Body of a 750 W motor on a vehicle's drive wheel, cooled only by the air round it. Lengths are from its front face.

- Stator: steel, 85 mm outside, 23 mm long, from 17 to 40 mm. Its windings overhang 5.5 mm at each end, 81 mm across. It must hold 6 N m, also when 70 K warmer than at assembly.
- Front shield: 85.9 mm pilot, 4 mm long, with four M5 threads on the diagonals, 49 mm from the axis. Six M5 countersunk screws, heads 11.2 mm across, hold it to the gear case, 62 mm from the axis. They go in from the rear, along the outside of the closed motor; two pass its top corners, 46 mm each side of the axis and 41.5 mm above it.
- Rear cap: meets the case 90 mm from the front, with an 83.9 mm pilot 1.5 mm long. Long screws pull cap and case to the front shield.
- Three insulated terminals with M8 stems, 9 mm long, enter from the top: two at 56 mm, 13 mm each side of the centre, and one at 84 mm on the centre.
- Indoor dust. Build rate: 600 motors a year.

The same section runs the whole length, and cooling wants ribs. An extrusion in 6063 gives both: the die is cheap enough at 600 a year, and the ribs need no machining. Bars are sawn to 90 mm, bored and anodised.

The section is 100 mm square with its corners cut back, so that the shield's outer screws pass. Ten grooves, 3 mm deep, run along each side. Top and bottom have grooves only near their edges, so the terminals get a smooth land. Four 5.5 mm ways take the long screws inside the section.

The stator seat is bored to 84.91 mm, 0.09 mm under the stator, and the case is shrunk on hot. Aluminium grows faster than steel: 85 mm × 70 K × 11.5 × 10⁻⁶ = 0.07 mm, so about 0.02 mm of grip remains when warm. In front of the seat the bore opens to 86 mm, which lets the stator in and centres the front shield. An 84 mm step at the rear centres the cap.

CAD program (FreeCAD, mm):

```python
"""Motor case. Heated to 180 C and shrunk on the stator.
The motor's axis is z; the front face lies at z = 71, and the top faces -y."""

import math
import FreeCAD as App
import Part
from FreeCAD import Vector

EDGE, LEAD_IN = 0.5, 1  # chamfers
CLEAR = {3: 3.4, 4: 4.5, 5: 5.5, 6: 6.6, 8: 9}
MOTOR_W, MOTOR_FLAT, MOTOR_CORNER, MOTOR_HOLLOW = 100, 30, ((44, 31), (41, 38)), 3.5
MOTOR_BACK = 161
MOTOR_FRONT = 71
SIDE_RIBS, TOP_RIBS, RIB_DEEP = (10, 5.4, 2.4), ((20.5, 24, 27.5), 1.8), 3  # grooves: count, pitch, width; places, width
MOTOR_BORE = 82.6
MOTOR_PILOT = 86
TIE_R = 49
STATOR_D = 85
STATOR_Z = 88
STACK = 23
STATOR_SHRINK = 0.09
CAP_PILOT = 84
CAP_PILOT_H = 1.5
TERMINALS = ((-13, 127), (0, 155), (13, 127))
Z = Vector(0, 0, 1)


def polar(r, angle, z):
    return Vector(r * math.cos(math.radians(angle)), r * math.sin(math.radians(angle)), z)


TIE_ANGLES = range(45, 360, 90)


def rounded(points, radii):
    """A closed outline of straight lines, with an arc at each corner."""
    arcs = []
    for k, (p, r) in enumerate(zip(points, radii)):
        a = (points[k - 1] - p).normalize()
        b = (points[(k + 1) % len(points)] - p).normalize()
        half = a.getAngle(b) / 2
        reach = r / math.tan(half)
        middle = p + (a + b).normalize() * (r / math.sin(half) - r)
        arcs.append((p + a * reach, middle, p + b * reach))
    edges = []
    for k, (start, middle, end) in enumerate(arcs):
        edges.append(Part.LineSegment(arcs[k - 1][2], start).toShape())
        edges.append(Part.Arc(start, middle, end).toShape())
    return Part.Wire(edges)


def motor_outline(z):
    corner = [(MOTOR_W / 2, MOTOR_FLAT), *MOTOR_CORNER]
    corner += [(y, x) for x, y in reversed(corner)]
    points = [App.Rotation(Z, a).multVec(Vector(x, y, 0)) + Vector(0, 0, z)
              for a in range(0, 360, 90) for x, y in corner]
    radii = [LEAD_IN, MOTOR_HOLLOW, LEAD_IN] * 8
    return Part.Face(rounded(points, radii))


def groove(x, y, width, angle):
    """A round-ended slot along the whole case, RIB_DEEP to each side of its centre."""
    r = width / 2
    h = RIB_DEEP - r
    slot = Part.Wire([
        Part.LineSegment(Vector(-h, -r, 0), Vector(h, -r, 0)).toShape(),
        Part.Arc(Vector(h, -r, 0), Vector(RIB_DEEP, 0, 0), Vector(h, r, 0)).toShape(),
        Part.LineSegment(Vector(h, r, 0), Vector(-h, r, 0)).toShape(),
        Part.Arc(Vector(-h, r, 0), Vector(-RIB_DEEP, 0, 0), Vector(-h, -r, 0)).toShape(),
    ])
    solid = Part.Face(slot).extrude(Vector(0, 0, MOTOR_BACK - MOTOR_FRONT))
    solid.rotate(Vector(0, 0, 0), Z, angle)
    solid.translate(Vector(x, y, MOTOR_FRONT))
    return solid


# (diameter, z) corners, from the open end inwards
MOTOR_FRONT_BORE = [(MOTOR_PILOT + 2 * EDGE, MOTOR_FRONT), (MOTOR_PILOT, MOTOR_FRONT + EDGE), (MOTOR_PILOT, STATOR_Z - LEAD_IN), (STATOR_D - STATOR_SHRINK, STATOR_Z),
                    (STATOR_D - STATOR_SHRINK, STATOR_Z + STACK)]
MOTOR_BACK_BORE = [(CAP_PILOT + 2 * 0.3, MOTOR_BACK), (CAP_PILOT, MOTOR_BACK - 0.3), (CAP_PILOT, MOTOR_BACK - CAP_PILOT_H - 0.3)]

length = MOTOR_BACK - MOTOR_FRONT
case = motor_outline(MOTOR_FRONT).extrude(Vector(0, 0, length))

count, pitch, width = SIDE_RIBS
cuts = [groove(side * MOTOR_W / 2, (k - (count - 1) / 2) * pitch, width, 0)
        for side in (-1, 1) for k in range(count)]
cuts += [groove(side * x, up * MOTOR_W / 2, TOP_RIBS[1], 90)
         for x in TOP_RIBS[0] for side in (-1, 1) for up in (-1, 1)]
cuts.append(Part.makeCylinder(MOTOR_BORE / 2, length, Vector(0, 0, MOTOR_FRONT)))
cuts += [Part.makeCylinder(CLEAR[5] / 2, length, polar(TIE_R, a, MOTOR_FRONT)) for a in TIE_ANGLES]
case = case.cut(cuts)

for bore in (MOTOR_FRONT_BORE, MOTOR_BACK_BORE):
    for (d1, z1), (d2, z2) in zip(bore, bore[1:]):
        base, direction = Vector(0, 0, z1), Vector(0, 0, 1 if z2 > z1 else -1)
        if d1 == d2:
            step = Part.makeCylinder(d1 / 2, abs(z2 - z1), base, direction)
        else:
            step = Part.makeCone(d1 / 2, d2 / 2, abs(z2 - z1), base, direction)
        case = case.cut(step)

for x, z in TERMINALS:
    case = case.cut(Part.makeCylinder(8 / 2, MOTOR_W / 4, Vector(x, -MOTOR_W / 2, z), Vector(0, 1, 0)))

result = case.removeSplitter()
Part.show(result)
```
